Twenty housings a year are needed for the gears in an exoskeleton's hips. Each joins the joint's bracket to the motor, holds the gear's fixed ring, and keeps grease in.

Datum: joint axis; z outward from the output bearing's outer face.
- Bearing: its 65 mm outer ring must be clamped at z = 0.
- Bracket: 65 mm bore down from z = 3, an open 82 mm recess above it, rim at z = 16 out to 95 mm diameter. Eight M3 × 10 screws at radius 44.3, the first at 22.5°, driven from the outside.
- Fixed gear ring: 70 mm outside, seated at z = 24, twelve M3 at radius 31.
- Flexing gear cup: needs radius 26 free below the ring.
- Motor: 79.9 mm spigot with O-ring, z = 38 to 47, flange on z = 47, four M3 at radius 44.3, the first at 45°. Screw heads under it reach down to z = 33 at radius 39.3.

Peak torque is 56 N m.

Bearing, gear ring and motor must share one axis, which points to a turned part; 6061 is strong enough for 56 N m on a 95 mm body.

The inner end is a spigot of 65 mm with a 3.5 mm wall. It reaches 0.03 mm past the bearing's face, so that the screws nip the outer ring. A 70 mm register 3 mm deep centres the gear ring, and an 80 mm bore above it takes the motor's spigot and the screw heads. Below the ring the bore is 53 mm, which clears the flexing cup.

The bracket's screws lie under the motor's flange circle. Eight flutes, 6.4 wide, are milled down the outside to z = 20, so a key reaches the heads and 4 mm of metal stays under them. The flutes leave only 1.1 mm of wall at the 80 mm bore, and 0.3 mm at its chamfered mouth, so they are cut with care. The motor's four threads sit between flutes, in the full 7.5 mm wall.

The part in CadQuery (millimetres):

```python
"""Hip gear housing."""

import math
import cadquery as cq

PITCH = {2.5: 0.45, 3: 0.5, 4: 0.7, 5: 0.8, 6: 1, 8: 1.25}
TAP_DRILL = {2.5: 2.05, 3: 2.5, 4: 3.3, 5: 4.2, 6: 5, 8: 6.8}
CLEAR = {2.5: 2.9, 3: 3.4, 4: 4.5, 5: 5.5, 6: 6.6, 8: 9}
DRILL_POINT = 140
LEAD = 0.5  # lead-in of seats and spigots
SPLINE_THREAD = (3, 5.5)
MOTOR_THREAD = (3, 7)
DRUM_D = 95
MOTOR_D = 80
STATOR_Z = (-15, 16)
RING_OD = 65
RING_Z = (-10, 0)
RING_LIP_D = 58
NIP = 0.03  # the spigot reaches so far past the bearing's face; its tool offset follows each bearing's measured width
HOUSING_SCREWS, FLUTE_W, FLUTE_FLOOR = (44.3, 8, 22.5), 6.4, 20
SPLINE_D = 70
SPLINE_Z = 24
SPLINE_SCREWS = (31, 12, 0)
GEAR_PD = 50.8
GEAR_TOP = 47
MOTOR_SCREWS = (44.3, 4, 45)


def circle_of(pattern, z=0):
    radius, count, first = pattern
    return cq.Workplane("XY", origin=(0, 0, z)).polarArray(radius, first, 360, count)


def tap_drill_depth(m, depth):
    return round(depth + 2.2 * PITCH[m], 1)


def tapped(m, depth):
    drill_r, drill_depth = TAP_DRILL[m] / 2, tap_drill_depth(m, depth)
    point = drill_r / math.tan(math.radians(DRILL_POINT / 2))
    return (
        cq.Workplane("XZ")
        .polyline([(0, 0), (m / 2, 0), (m / 2, -depth), (drill_r, -depth), (drill_r, -drill_depth), (0, -drill_depth - point)])
        .close()
        .revolve(360, (0, 0, 0), (0, 1, 0))
        .val()
    )


def corners(profile):
    """The points of a turned profile; a third number chamfers that corner."""
    points = []
    for k, (r, z, *size) in enumerate(profile):
        here = cq.Vector(r, z)
        ends = [here + (cq.Vector(*profile[j % len(profile)][:2]) - here).normalized() * size[0] for j in (k - 1, k + 1)] if size else [here]
        points += [(round(p.x, 4), round(p.y, 4)) for p in ends]
    return points


GEAR_HOUSING = [(RING_LIP_D / 2, RING_Z[1] - NIP), (RING_OD / 2 - 0.01, RING_Z[1] - NIP, LEAD), (RING_OD / 2 - 0.01, STATOR_Z[1]), (DRUM_D / 2, STATOR_Z[1], LEAD), (DRUM_D / 2, GEAR_TOP, LEAD),
                (MOTOR_D / 2, GEAR_TOP, 0.8), (MOTOR_D / 2, SPLINE_Z + 3), (SPLINE_D / 2, SPLINE_Z + 3, LEAD), (SPLINE_D / 2, SPLINE_Z), (GEAR_PD / 2 + 1.1, SPLINE_Z), (GEAR_PD / 2 + 1.1, 13), (RING_LIP_D / 2, 10.5)]

flutes = (
    circle_of((HOUSING_SCREWS[0] + 3, *HOUSING_SCREWS[1:]), FLUTE_FLOOR)
    .slot2D(6 + FLUTE_W, FLUTE_W)
    .extrude(GEAR_TOP - FLUTE_FLOOR)
)
housing_holes = circle_of(HOUSING_SCREWS, FLUTE_FLOOR).circle(CLEAR[3] / 2).extrude(STATOR_Z[1] - FLUTE_FLOOR)

spline_hole = tapped(*SPLINE_THREAD)
spline_holes = circle_of(SPLINE_SCREWS, SPLINE_Z).eachpoint(lambda loc: spline_hole.moved(loc), True)

motor_hole = tapped(*MOTOR_THREAD)
motor_holes = circle_of(MOTOR_SCREWS, GEAR_TOP).eachpoint(lambda loc: motor_hole.moved(loc), True)

housing = (
    cq.Workplane("XZ")
    .polyline(corners(GEAR_HOUSING))
    .close()
    .revolve(360, (0, 0, 0), (0, 1, 0))
    .cut(flutes)
    .cut(housing_holes)
    .cut(spline_holes)
    .cut(motor_holes)
)

result = housing
```
